The rear end of a gripper frame is open: two parallel beams with a rodless air cylinder between them. We want one part that ties the beams together and holds the cylinder's end. 200 a year.

Datum is the middle between the beams, at half their height. Each beam is 30 mm wide and 60 mm high, centred at X = ±155, and has two M8 threads in its end face, 15 mm above and 15 mm below the datum. The cylinder's end face lies flush with the beams' ends. Its axis is 3 mm above the datum, and it has four M6 threads, 15 mm deep, in a 36 mm square.

The cylinder pushes and pulls with up to 480 N along its axis at each stroke. The gripper rides on a robot arm, so weight counts. Nothing may stand out above or below the beams.

All faces lie in one plane, so a flat plate does the job. It is laser-cut from 12 mm 6061, then drilled and anodised.

The outline follows the frame: 340 × 60 mm with 3 mm corners, so it covers both beam ends and stands out nowhere.

The thickness comes from the cylinder's thrust. With 480 N in the middle of a 310 mm span, the plate sees 37 N m, or 26 MPa, and 29 MPa where the cylinder's screw holes leave 47 mm of its width to bear 33 N m. Even if its ends were free to tilt it would give only 0.5 mm, and the two screws at each end hold it stiffer than that.

Four 9 mm holes take the M8 screws into the beams. Four 6.6 mm holes for the cylinder sit 3 mm off the plate's middle, to match its axis.

The part in OpenSCAD (millimetres):

```openscad
// Cylinder plate. The origin is the datum, on the beams' end faces; X runs across the beams, Y points down and Z away from them.

$fn = 96;
eps = 0.01;

CLEAR_6 = 6.6;
CLEAR_8 = 9;
PLATE_T = 18;
BEAM_W = 30;
BEAM_H = 60;
BEAM_X = 155;
BEAM_Z = -PLATE_T - BEAM_H / 2;
END_T = 12;
CYLINDER_Z = BEAM_Z + 3;
CYLINDER_SCREWS = corners(18, 18);

END_SCREWS = corners(BEAM_X, BEAM_W / 2);
CYLINDER_REAR_SCREWS = [for (p = CYLINDER_SCREWS) [p[0], p[1] + BEAM_Z - CYLINDER_Z]];

function corners(a, b) = [for (i = [-1, 1], j = [-1, 1]) [i * a, j * b]];

module oblong(size, radius) {
    offset(r = radius)
        square([size[0] - 2 * radius, size[1] - 2 * radius], center = true);
}

module holes(places, d, top, depth) {
    for (at = places)
        translate([at[0], at[1], top - depth - eps])
            cylinder(d = d, h = depth + 2 * eps);
}

module end_plate_outline() {
    oblong([2 * BEAM_X + BEAM_W, BEAM_H], radius = 3);
}

difference() {
    linear_extrude(END_T) end_plate_outline();
    holes(END_SCREWS, CLEAR_8, END_T, END_T);
    holes(CYLINDER_REAR_SCREWS, CLEAR_6, END_T, END_T);
}
```
